Each pole of a 10 kV load-break switch closes with two parallel bars that clamp a fixed copper tongue between them. This part is the plain bar of the pair; its partner carries the arcing tip.

- Datum: the hinge axis, an M10 bolt.
- A driving link acts on an 8 mm pin 75 mm from the hinge, with about 70 N steady pull.
- A spring of 42 N on an M6 bolt, 200 mm from the hinge, pushes the pair together.
- The tongue spans 220 to 260 mm from the hinge; use all of it.
- A bolt head on the terminal begins 268 mm from the hinge.
- The bar must settle flat on the tongue by itself.
- Load current is 23 A, and the tip moves at about 4 m/s.
- Indoors, unheated, damp.
- 360 a year.

Copper is chosen for its contact faces, with silver plating, because bare copper tarnishes in damp air. The bar is 31.75 mm wide and 4.76 mm thick, 151 mm², so 23 A hardly warms it. Stiffness matters more: it must carry the spring's push to the tongue without bowing.

With the hinge and the tongue as supports, the tongue gets 42 × 200 / 240 = 35 N.

The bar ends 260 mm from the hinge. That covers the whole tongue and stops 8 mm short of the bolt head. Holes of 10.1 mm at the hinge and 8.1 mm at the link leave only 0.1 mm of play for the drive, yet let the bar slide along its bolts and lie flat. The spring's bolt gets a looser 6.6 mm hole. The outline is laser cut, and the two pivot holes are drilled for roundness.

CAD program (CadQuery, mm):

```python
"""Short blade."""

import cadquery as cq

PLATE_5 = 4.76
CLEAR = {4: 4.5, 5: 5.5, 6: 6.6, 8: 9, 10: 11, 12: 13.5, 16: 17.5, 20: 21}  # clearance holes
TONGUE = (40, 55)
CONTACT_R = 240
BLADE_W = 31.75
LINK_R = 75
CONTACT_SPRING_BACK = 40
PIVOT_EYE = 10.1
LINK_EYE = 8.1


def flat_bar(w, thick, low, high):
    """A bar along Y from low to high."""
    return cq.Workplane("XY").center(0, (low + high) / 2).rect(w, high - low).extrude(thick)


def switch_blade(length):
    return (
        flat_bar(BLADE_W, PLATE_5, -BLADE_W / 2, length)
        .faces(">Z")
        .workplane(origin=(0, 0, 0))
        .pushPoints([(0, 0)])
        .hole(PIVOT_EYE)
        .pushPoints([(0, LINK_R)])
        .hole(LINK_EYE)
        .pushPoints([(0, CONTACT_R - CONTACT_SPRING_BACK)])
        .hole(CLEAR[6])
    )


result = switch_blade(CONTACT_R + TONGUE[0] / 2)
```
